- Datum: centre of a round tabletop's underside; y toward the catch, z away from the top.
- The part stiffens the top across its grain, on the left, and is half of its hinge.
- Top: 650 mm across, 18 mm thick, underside flat to a radius of 322 mm. It swells or shrinks by up to 1% along y.
- Hinge pin: wood, 16.03 mm across, along x at y = −81, z = 12.2. It comes from the middle and ends at x = −117. It is fitted by hand and must turn stiffly through 90 degrees.
- The block that carries the pin ends at x = −100.
- Load: 130 N at the pin.
- The shop stocks 5 mm wood screws, 30, 35 and 40 mm long.
- Quantity: 120 a year.

This is a mahogany strip, routed, drilled and countersunk. Its inner face stands at x = −101.5, clear of the block by 1.5 mm.

The pivot hole is a stock 16 mm drill size and 16 mm deep, which leaves 0.5 mm beyond the pin. The strip is 26 mm wide, so 10 mm of wood closes the hole. It is deepest here, at 30 mm, which leaves 9.8 mm under the pin. Toward the ends, where there is no pin to hold, it thins to 15.5 mm and then drops to 5 mm at the tips.

Its 594 mm length supports nearly the whole top. Five screws hold it. The one at y = −36, nearest the pin, has a round hole and fixes the top to the hinge. The others have slots with 3 to 6 mm of travel, growing with distance, so the top can move 1% either way. The three screw lengths follow the slope and enter the top by 11 to 14.5 mm.

The part in OpenSCAD (millimetres):

```openscad
// Left bearer. x = 0 is the middle of its width, which stands at x = -114.5 from the brief's datum; y and z are the brief's.

$fn = 96;
EPS = 0.1;

BLOCK_D = 186;
PIVOT_IN = 12;  // axis from the block's upper and rear faces
PIVOT_HOLE_D = 16;
PIVOT_HOLE_DEPTH = 16;
PIVOT_CLEAR = 0.2;  // the top clears the block at the pins, so it beds on the block's far edge and can't bind
PIVOT_Y = BLOCK_D / 2 - PIVOT_IN;
BEARER_W = 26;
BEARER_END = 297;
BEARER_NOSE = 285;
BEARER_DEEP = 30;
BEARER_MID = 26.5;
BEARER_THIN = 15.5;
SWELL = 13;  // the bearer is deepest on both sides of the pivot
SWELL_RAMP = 18;
BEARER_FACE = [
    [-BEARER_NOSE, BEARER_THIN],
    [-PIVOT_Y - SWELL, BEARER_DEEP],
    [-PIVOT_Y + SWELL, BEARER_DEEP],
    [-PIVOT_Y + SWELL + SWELL_RAMP, BEARER_MID],
    [BEARER_NOSE, BEARER_THIN]
];
NOSE_STEP = 4;
NOSE_HOLLOW = 5.2;
NOSE_TIP = 5;
NOSE_TAPER = 5;
BEARER_CHAMFER = 3;
BEARER_SCREW_D = 5;
BEARER_HOLE_D = 6;
SCREW_SUNK = 0.5;
BEARER_SCREWS = [260, 107, -36, -232, -262];
FIXED_SCREW = -36;  // the others stand in slots in place of round seats, so the top can swell or shrink by 1%
MOVEMENT = 0.01;

// The corners and their mirror images about the y axis.
function both_sides(corners) = [
    each corners,
    for (i = [len(corners) - 1 : -1 : 0]) [-corners[i].x, corners[i].y]
];

function slot_travel(y) = ceil(2 * MOVEMENT * abs(y - FIXED_SCREW));

// Height of a bearer screw's head above the underside of the top.
function screw_seat(y) = lookup(y, BEARER_FACE) - SCREW_SUNK;

// Angle of the i-th segment of a path.
function heading(path, i) =
    let (d = path[i + 1] - path[i]) atan2(d.y, d.x);

// The path moved down by d, square to each segment, with mitred corners.
function lowered(path, d) = [
    for (i = [0 : len(path) - 1])
        let (
            a = heading(path, max(i - 1, 0)),
            b = heading(path, min(i, len(path) - 2)),
            mid = (a + b) / 2
        )
        path[i] + d / cos((a - b) / 2) * [sin(mid), -cos(mid)]
];

PIVOT_UP = PIVOT_IN + PIVOT_CLEAR;
BEARER_NOSE_SIDE = [
    [BEARER_NOSE, BEARER_THIN - NOSE_STEP],
    [BEARER_END, NOSE_TIP],
    [BEARER_END, -EPS]
];
BEARER_SIDE = [
    [-BEARER_NOSE, BEARER_DEEP + EPS],
    [BEARER_NOSE, BEARER_DEEP + EPS],
    each both_sides(BEARER_NOSE_SIDE)
];
BEARER_PLAN = both_sides([
    [BEARER_W / 2 - NOSE_TAPER, -BEARER_END - EPS],
    [BEARER_W / 2 - NOSE_TAPER, -BEARER_END],
    [BEARER_W / 2, -BEARER_NOSE],
    [BEARER_W / 2, BEARER_NOSE],
    [BEARER_W / 2 - NOSE_TAPER, BEARER_END],
    [BEARER_W / 2 - NOSE_TAPER, BEARER_END + EPS]
]);
side = -1;

module side_profile() {
    rotate([90, 0, 90])
        linear_extrude(2 * BEARER_W, center = true)
            offset(r = -NOSE_HOLLOW) offset(delta = NOSE_HOLLOW)
                polygon(BEARER_SIDE);
}

module plan_profile() {
    translate([0, 0, -EPS])
        linear_extrude(BEARER_DEEP + 2 * EPS)
            polygon(BEARER_PLAN);
}

// Full-length bar with its upper long edges chamfered.
module chamfered_bar() {
    end = BEARER_END + EPS;
    top = [[-end, BEARER_THIN], each BEARER_FACE, [end, BEARER_THIN]];
    low = lowered(top, BEARER_CHAMFER);
    outer = BEARER_W / 2;
    inner = outer - BEARER_CHAMFER;
    sections = [[-outer, low], [-inner, top], [inner, top], [outer, low]];
    n = len(top) + 2;

    polyhedron(
        points = [
            for (s = sections)
                for (p = [each s[1], [end, 0], [-end, 0]])
                    [s[0], p.x, p.y]
        ],
        faces = [
            // flanks, fanned from their lower rear corners
            for (i = [0 : n - 3]) [n - 1, i + 1, i],
            for (i = [0 : n - 3]) [4 * n - 1, 3 * n + i, 3 * n + i + 1],
            // strips between neighbouring sections
            for (k = [0 : 2], i = [0 : n - 1])
                let (
                    j = (i + 1) % n,
                    a = k * n + i,
                    b = k * n + j,
                    c = (k + 1) * n + j,
                    d = (k + 1) * n + i
                )
                each [[a, b, c], [a, c, d]]
        ]
    );
}

module bearer() {
    intersection() {
        chamfered_bar();
        side_profile();
        plan_profile();
    }
}

// A round seat for the fixed screw, a lengthwise slot for the others.
module screw_slot(y) {
    hull()
        for (end = [-1, 1])
            translate([0, end * slot_travel(y) / 2, 0])
                children();
}

module screw_hole(y) {
    translate([0, y, screw_seat(y) - BEARER_SCREW_D + BEARER_HOLE_D / 2]) {
        screw_slot(y)
            translate([0, 0, -BEARER_DEEP])
                cylinder(h = BEARER_DEEP + EPS, d = BEARER_HOLE_D);
        // 90 degree countersink
        screw_slot(y)
            cylinder(h = BEARER_HOLE_D, d1 = BEARER_HOLE_D, d2 = 3 * BEARER_HOLE_D);
    }
}

module pivot_hole() {
    translate([-side * BEARER_W / 2, -PIVOT_Y, PIVOT_UP])
        rotate([0, side * 90, 0])
            translate([0, 0, -EPS])
                cylinder(h = PIVOT_HOLE_DEPTH + EPS, d = PIVOT_HOLE_D);
}

difference() {
    bearer();
    for (y = BEARER_SCREWS)
        screw_hole(y);
    pivot_hole();
}
```
